Each side wall of a rail carriage is a welded box of two 60 mm steel plates, 220 mm apart, and this piece closes the box along its rear step. Take the step's inner corner as datum: from there the plates' edges run level for 3,580 mm to the rear, and square upward for 1,290 mm. At the rear end comes an upright closing strip, its top 30 mm below the level edge and its outer face 10 mm inside the plates' ends. At the top a sloping strip begins, its lowest point 1,265 mm above the datum. The piece must tie the plates together in shear and keep scale out, in a hot forge. Bar comes in 6 m lengths. Twelve are needed a year.

One bent strip does both runs and leaves no seam in the inner corner, where the wall changes depth. I take S355 flat bar of 220 × 20 mm, which fills the gap between the plates and welds to them without preparation.

The bar is bent the easy way, across its 20 mm thickness, with 60 mm radius at its middle line. Its developed length is about 4,840 mm, so it comes from one 6 m bar.

On both straight runs the outer face lies 10 mm inside the plates' edges. That step is the corner for a fillet weld along each side. In the bend, a square inner corner on the plates loses it: that corner lies 56.6 mm from the bend's centre and the strip's outer face only 50 mm, so the strip stands up to 6.6 mm proud. I therefore ask the wall plates' designer to give both plates a 40 mm radius in this corner, about the bend's centre, which keeps the step at 10 mm all the way round. The plates are still drawn with the corner square, so this must be changed before they are cut. The rear end stops 10 mm short of the plates' ends and lies over the upright strip. The upper end stops 1,260 mm above the datum, just under the sloping strip, so both corners can be closed by welding.

The part in CadQuery (millimetres):

```python
"""Deck rim. X runs to the rear and Y up; the step's inner corner lies at (4520, 1750), and Z = 0 is midway between the plates."""

import cadquery as cq

WALL_W, WALL_T, RIM_T, RIM_BACK, RIM_R = 340, 60, 20, 10, 60
WALL_GAP = WALL_W - 2 * WALL_T
TAIL_Z, TAIL_Y = 1750, 8100
STEP_X, STEP_TOP = 4520, 3040

thickness = RIM_T
width = WALL_GAP

# The rim lies RIM_BACK behind the wall's edge; it stops short of the next rim.
inner_x, inner_y = STEP_X - RIM_BACK, TAIL_Z - RIM_BACK
outer_x, outer_y = inner_x - thickness, inner_y - thickness
rear_end = TAIL_Y - RIM_BACK
top_end = STEP_TOP - RIM_BACK - RIM_T

result = (
    cq.Workplane("XY")
    .polyline([
        (rear_end, outer_y),
        (rear_end, inner_y),
        (inner_x, inner_y),
        (inner_x, top_end),
        (outer_x, top_end),
        (outer_x, outer_y),
    ])
    .close()
    .extrude(width / 2, both=True)
    # RIM_R is the bend radius of the middle line
    .edges(cq.selectors.NearestToPointSelector((outer_x, outer_y, 0)))
    .fillet(RIM_R + thickness / 2)
    .edges(cq.selectors.NearestToPointSelector((inner_x, inner_y, 0)))
    .fillet(RIM_R - thickness / 2)
)
```
